Design the inner length of a wing's aileron, which swings ±20° on a 3 mm ground rod. Distances run outboard from a line 2 mm outboard of the panel's joint face. A fixed rib ends at 3 mm; a 3 mm thick hinge rib, with an 8 mm eye round the rod, stands at 296 mm, where the next length is bonded on. That rib locates the aileron lengthwise. The wing's skins end 3.6 mm ahead of the hinge axis, and the trailing edge lies 63 mm behind it at the root and 56 mm at the hinge rib. At the axis the wing's underside lies 7.8 mm below it at the root and 7.4 mm at the hinge rib, and the wing's top 7.0 and 5.8 mm above it. At 282 mm a pushrod with a 3.4 mm wide fork drives the aileron by a 2 mm pin, 14 mm below the axis, with up to 64 N. Sun warms everything by 45 K, in which the wing hardly grows along its span. The aileron lives outdoors; 100 a year.

Low weight and a free hinge are the aims. Sintered PA12 gives a hollow surface with walls of 0.9 mm and a drive horn in the same piece.

The length starts at 5 mm, so the gap to the root rib is 2 mm. Nylon grows about 0.1 mm per metre and kelvin, so over the 291 mm from the hinge rib it takes 1.3 mm of that. A notch leaves 0.3 mm beside the hinge rib.

The nose is bevelled. At 20° its lower corner moves forward by 2.6 mm and stays 0.6 mm clear of the skin.

A long sintered bore would bind on the rod, so only 8 mm at each end is reamed, to 3.03 mm. Between them lies a 3.6 mm channel, open to the hollow so that powder can get out.

The horn is 3 mm thick and fits the fork. The aileron is solid above it, to spread the load. 64 N gives about 16 MPa in the horn, well inside what nylon bears.

CAD program (CadQuery, mm):

```python
"""Left aileron root."""

import math
import cadquery as cq

FOIL_TOP, FOIL_BOTTOM = 0.085, 0.025  # of the chord, above and below the chord line
EDGE = 0.8  # the land that every trailing edge ends in, before BOND is added on each side
BOND = 0.09
SURFACE_WALL = 0.9
JOINT_LE = 11
JOINT_TE = 254
TIP_SPAN = 988
TIP_TE = 230
TIP_SWEEP = 195
HINGE_Y, HINGE_Z, HINGE_ROD_D = 191, 4.3, 3
HINGE_LAND = 8
REAMED = 0.03
FLANGE = 4
RIB_T = 3
HINGE_RIB = 296
HORN_X = 282
ARM_L = 14
ARM_T = 3
ARM_PIN_D = 2
PIN_HOLE_D = ARM_PIN_D + REAMED


def block(x0, x1, y0, y1, z0, z1):
    return cq.Workplane("XY").box(x1 - x0, y1 - y0, z1 - z0, centered=False).translate((x0, y0, z0))


def bar(d, x0, x1, y, z):
    """A cylinder along the span."""
    return cq.Workplane("YZ", origin=(x0, y, z)).circle(d / 2).extrude(x1 - x0)


def web(points, x0, x1):
    """An outline of (y, z), from x0 to x1."""
    return cq.Workplane("YZ", origin=(x0, 0, 0)).polyline(points).close().extrude(x1 - x0)


def thickness(u):
    return 2.969 * math.sqrt(u) - 1.26 * u - 3.516 * u**2 + 2.843 * u**3 - 1.036 * u**4


def tip_plan(x):
    return JOINT_LE + TIP_SWEEP * (1 - math.sqrt(1 - (x / TIP_SPAN) ** 2)), JOINT_TE + (TIP_TE - JOINT_TE) * x / TIP_SPAN


def half_foil(u, height, chord):
    return abs(height) * chord * thickness(u) + EDGE / 2 * u**4


def surface(x, y, height):
    """How far the aerofoil stands off its chord line at (x, y); the height's sign gives the side."""
    le, te = tip_plan(x)
    return math.copysign(half_foil((y - le) / (te - le), height, te - le) + BOND, height)


def foil_line(x, height):
    le, te = tip_plan(x)
    fine = [(le + (te - le) * u, half_foil(u, height, te - le)) for u in ((1 - math.cos(math.pi * k / 280)) / 2 for k in range(281))]
    ys, points = [y for y, _ in fine], []
    for k in range(15):
        y = ys[0] + (ys[-1] - ys[0]) * (1 - math.cos(math.pi * k / 28))
        i = next((n for n, after in enumerate(ys) if after > y), len(ys) - 1)
        (y0, z0), (y1, z1) = fine[i - 1], fine[i]
        z = max(z0 + (z1 - z0) * (y - y0) / (y1 - y0), 0)
        points.append(cq.Vector(x, y, math.copysign(BOND + z, height)))
    return cq.Edge.makeSpline(points, parameters=list(range(15)))


def foil_section(x):
    a, b = foil_line(x, FOIL_TOP), foil_line(x, -FOIL_BOTTOM)
    return cq.Wire.assembleEdges([
        a,
        cq.Edge.makeLine(a.endPoint(), b.endPoint()),
        b,
        cq.Edge.makeLine(b.startPoint(), a.startPoint()),
    ])


def steps(x0, x1, count):
    return [x0 + (x1 - x0) * k / (count - 1) for k in range(count)]


def foil(stations):
    return cq.Workplane(obj=cq.Solid.makeLoft([foil_section(x) for x in stations]))


def surface_blank(hinge_y, hinge_z, x0, x1):
    """All that lies behind a control surface's bevelled nose."""
    nose = [(70, 9), (0, 9), (-1.6, 3.2), (-3.4, 1.6)]
    return web([(hinge_y + y, hinge_z + z) for y, z in nose + [(y, -z) for y, z in nose[::-1]]], x0, x1)


def surface_room(stations, y0, top, bottom):
    """The hollow of a control surface."""
    sections = []
    for x in stations:
        y1 = tip_plan(x)[1] - 13
        corners = [
            cq.Vector(x, y, surface(x, y, h) - math.copysign(SURFACE_WALL, h))
            for y, h in ((y0, -bottom), (y1, -bottom), (y1, top), (y0, top))
        ]
        sections.append(cq.Wire.makePolygon(corners, close=True))
    return cq.Workplane(obj=cq.Solid.makeLoft(sections, True))


AILERON_GAP, HINGE_PLAY = 2, 0.3  # at the root; on each side of the inner rib
X0, X1 = FLANGE - 1 + AILERON_GAP, HINGE_RIB
HINGE_NOTCH = RIB_T / 2 + HINGE_PLAY

# The two reamed holes, in which the rod slides: where each begins, and the way it goes.
LANDS = [(X0, 1), (X1 - HINGE_NOTCH, -1)]

# Between its lands the rod lies in a wide channel that is open to the hollow, so that no powder stays in it.
channel = [x + way * HINGE_LAND for x, way in LANDS]
stations = steps(X0 - 1, X1 + 1, 5)
room = (
    surface_room(stations, HINGE_Y + 2.6, FOIL_TOP, FOIL_BOTTOM)
    .union(block(*channel, HINGE_Y, HINGE_Y + 3, HINGE_Z - 1.6, HINGE_Z + 1))
    .cut(block(HORN_X - 4, HORN_X + 5, 0, 300, -9, 20))  # solid over the horn
)

piece = (
    foil(stations)
    .intersect(surface_blank(HINGE_Y, HINGE_Z, X0, X1))
    .cut(room)
    .cut(block(HINGE_RIB - HINGE_NOTCH, HINGE_RIB + HINGE_NOTCH, HINGE_Y - 5, HINGE_Y + 4.5, -9, 20))
)

horn = [(HINGE_Y + y, HINGE_Z + z) for y, z in ((0.3, -4), (0.3, -10), (-2, -ARM_L + 1), (2.6, -ARM_L), (10, -5.1))]
piece = (
    piece
    .union(web(horn, HORN_X - ARM_T / 2, HORN_X + ARM_T / 2))
    .union(bar(6, HORN_X - ARM_T / 2, HORN_X + ARM_T / 2, HINGE_Y, HINGE_Z - ARM_L))
    .cut(bar(PIN_HOLE_D, X0, X1, HINGE_Y, HINGE_Z - ARM_L))
)

piece = piece.cut(bar(HINGE_ROD_D + 0.6, *channel, HINGE_Y, HINGE_Z))
for x, way in LANDS:
    piece = piece.cut(bar(HINGE_ROD_D + REAMED, x - way, x + way * (HINGE_LAND + 1), HINGE_Y, HINGE_Z))

result = piece
```
